Six equal windings in series make a 10 ohm braking resistor; this is one of them.

- Resistance: 1.67 ohm, within 10%.
- Each stop puts 17 kJ into it within 2 s, every 40 s. It should warm by less than 150 K.
- Former: a ceramic tube 280 mm long with a right-hand helical groove, 6 mm pitch, root diameter 58.5 mm, for wire up to 2.6 mm. The groove runs out at the ends, and the winding must stay in it when hot.
- Terminals: steel bands 12 mm wide and 1.2 mm thick round the tube's 60 mm outside, centred 130 mm each side of its middle. The ends are welded to them.
- Working temperature up to 500 °C in still air.
- 9,000 a year.

Nickel-chromium suits 500 °C in air, and 2.5 mm wire nearly fills the groove. Thirty-nine turns at 61 mm mean diameter take 7.5 m: 7.5 × 1.09/4.91 = 1.67 ohm. That is 0.31 kg of wire, so 17 kJ warms it by about 17,000/(0.31 × 450) = 122 K.

Coil and both tails are formed from one length, with no joint in the hot zone. The coil is wound tighter than it sits, so it grips the groove and still holds when it grows.

At each end the wire leaves the groove on a tangent, rises to the height of the band's outer face, and turns along the tube on a 5 mm radius. The tail ends 134 mm from the middle and lies on the band for 10 mm, which gives room for a weld along it.

CAD program (CadQuery, mm):

```python
"""Winding."""

import math
import cadquery as cq

TUBE_D = 60
WIRE = 2.5
COIL_R = 30.5
COIL_PITCH = 6
TURNS = 39
TAIL_BEND, TAIL_L = 5, 17
STRIP_T = 1.2
TAIL_OFFSET = math.sqrt((TUBE_D / 2 + STRIP_T + WIRE / 2) ** 2 - COIL_R**2)  # where a tail lies on its band


def spaced(count, pitch):
    return [(i - (count - 1) / 2) * pitch for i in range(count)]


def coil_turn(d):
    """One turn of the wire or of its groove; both have the same root."""
    r = COIL_R + (d - WIRE) / 2
    path = cq.Wire.makeHelix(COIL_PITCH, COIL_PITCH, r)
    return cq.Workplane("XZ").center(r, 0).circle(d / 2).sweep(path, isFrenet=True)


turn, end = coil_turn(WIRE).val(), TURNS * COIL_PITCH / 2
turns = [turn.moved(cq.Location((0, 0, z - COIL_PITCH / 2))) for z in spaced(TURNS, COIL_PITCH)]
winding = cq.Workplane(obj=turns[0].fuse(*turns[1:]))
for s in (-1, 1):  # each tail leaves the groove on a tangent and turns along the tube
    path = (
        cq.Workplane("YZ", origin=(COIL_R, 0, 0))
        .moveTo(0, s * end)
        .lineTo(s * (TAIL_OFFSET - TAIL_BEND), s * end)
        .tangentArcPoint((s * TAIL_OFFSET, s * (end + TAIL_BEND)), relative=False)
        .lineTo(s * TAIL_OFFSET, s * (end + TAIL_L))
    )
    tail = cq.Workplane("XZ").center(COIL_R, s * end).circle(WIRE / 2).sweep(path)
    winding = winding.union(tail)

result = winding
```
